The replaceable blade of a demolition grab needs a fixed seat across its jaw. Please design that seat; we need 300 a year.

Measure from the middle of the blade's top edge. The blade is 800 wide, 255 high and 25 thick, and its back lies flat on your part. M20 bolts go through both, at 45, 225 and 304 mm to each side, in rows 50 and 132 below the top edge. Behind your part stand nine ribs, 20 thick, at 0, 90, 180, 270 and 337 mm to each side. A 40 mm high strip stands on the blade's top edge and must be backed at its foot.

With the jaw partly closed, a load can push the blade's edge away from the seat with 42 kN. Broken concrete slides over the inner side. The blade's lower part must stay free to dig.

This is a plate that joins nine ribs and gives the blade a flat back. It is 25 mm wear steel of 450 HB, cut by laser, drilled, and welded across the ribs.

It is 800 wide like the blade and 192 high. It begins 6 mm above the blade's top edge, which backs the foot of the strip, and leaves the lowest 69 mm of the blade free. The push of 42 kN at the edge levers the blade about its top: the lower bolt row then takes about 71 kN over six bolts, which is little for M20.

The bolt holes are 22 mm and lie midway between the ribs, so bolt heads and a socket find room there, even in the outermost gaps of 47 mm.

The lower edge is bevelled by 35 degrees, which makes the inner face 17.5 mm shorter. Rubble then slides from the blade onto the carrier instead of catching on a square step.

CAD program (FreeCAD, mm):

```python
"""Blade carrier. The origin is the middle of its top edge on the ribs' side, 6 mm above the blade's top edge; y points up, and the blade lies on the face at z = 25."""

import math
import FreeCAD as App
import Part
from FreeCAD import Vector

M20_CLEAR = 22  # clearance hole
BLADE_W = 800
BOLT_ROWS, BOLT_COLUMNS = (50, 132), (45, 225, 304)  # under the blade's top, from its middle
CARRIER_H, CARRIER_T, CARRIER_RISE, CARRIER_BEVEL = 192, 25, 6, 35


def bolt_holes(top):
    return [(side * y, -top - row) for side in (-1, 1) for y in BOLT_COLUMNS for row in BOLT_ROWS]


height = CARRIER_H
thick = CARRIER_T
bevel = CARRIER_BEVEL
top = CARRIER_RISE

profile = [(0, 0), (0, thick), (-height, thick), (thick * math.tan(math.radians(bevel)) - height, 0)]
points = [Vector(-BLADE_W / 2, y, z) for y, z in profile]
face = Part.Face(Part.makePolygon(points + points[:1]))
part = face.extrude(Vector(BLADE_W, 0, 0))

holes = [Part.makeCylinder(M20_CLEAR / 2, thick + 2, Vector(x, y, -1)) for x, y in bolt_holes(top)]
result = part.cut(holes)
Part.show(result)
```
